Low on the back of a positioner's tail column, weld current leaves and clamp air enters. Both connections should come away together, on one removable plate.

Datum: the centre of the column's window, 100 × 70 mm, seen from outside. Threads for M5 screws stand at ±56 and ±35 mm. The live copper bar, 44 mm wide and 6 mm thick at the wall, passes through 16 mm above the centre. Insulating blocks 80 × 32 mm hold it from both sides, with M5 screws at ±32 mm on the same height. The air connector is a bulkhead union with an M14 thread and a 17 mm hexagon; put it below the blocks.

Expect tugs on the weld cable, and spatter. The bar's potential is that of the welding circuit and the plate is earthed. 150 a year, and it is in plain view.

A flat plate is enough, because the blocks stiffen it where the cable pulls. I use 2 mm DC01 sheet, laser-cut, tumbled and powder-coated. The back is masked where it seats on the column: bare metal must meet bare metal there, because that contact earths the plate. At 140 × 96 mm it covers the window by 20 mm at the sides and 13 mm above and below, with corners of 5 mm radius.

The opening for the live bar is 52 × 16 mm, so there is 4 mm of air at each end of the bar and 5 mm above and below. The blocks cover this opening completely and keep spatter out of the gap.

The air union has a 14.5 mm hole, 27 mm to the right and 19 mm below the centre. Its hexagon then stays about 9 mm below the blocks, and its nut fits inside the column's window. To the left, at the same height, the plate stays closed. Nothing has to pass there, and the blocks don't cover that spot: through an open hole of 22 mm, spatter or a finger can reach the bar's live inner end and the air tube.

All the screws pass through 5.5 mm holes.

The model, in CadQuery:

```python
"""Service plate."""

import cadquery as cq

CLEAR = {4: 4.5, 5: 5.5, 6: 6.6, 8: 9, 10: 11, 12: 13.5, 16: 17.5}
SHEET_T = 2
PLATE_W = 140
PLATE_H = 96
PLATE_R = 5
PLATE_SCREWS = [(sx * 56, sy * 35) for sx in (-1, 1) for sy in (-1, 1)]
SERVICE_X, SERVICE_DROP, BULKHEAD_HOLE = 27, 19, 14.5
TERMINAL_RISE = 16
INSULATOR_SCREW_X = 32
BAR_WINDOW = (52, 16, 4)


def plate_blank():
    return (
        cq.Workplane("XY")
        .rect(PLATE_W, PLATE_H)
        .extrude(SHEET_T)
        .edges("|Z")
        .fillet(PLATE_R)
        .faces(">Z")
        .workplane(origin=(0, 0, 0))
        .pushPoints(PLATE_SCREWS)
        .hole(CLEAR[5])
    )


window_w, window_h, window_r = BAR_WINDOW
bar_window = (
    cq.Workplane("XY")
    .center(0, TERMINAL_RISE)
    .rect(window_w, window_h)
    .extrude(SHEET_T)
    .edges("|Z")
    .fillet(window_r)
)

plate = (
    plate_blank()
    .cut(bar_window)
    .faces(">Z")
    .workplane(origin=(0, 0, 0))
    .pushPoints([(sx * INSULATOR_SCREW_X, TERMINAL_RISE) for sx in (-1, 1)])
    .hole(CLEAR[5])
    .faces(">Z")
    .workplane(origin=(0, 0, 0))
    .pushPoints([(SERVICE_X, -SERVICE_DROP)])
    .hole(BULKHEAD_HOLE)
)

result = plate
```
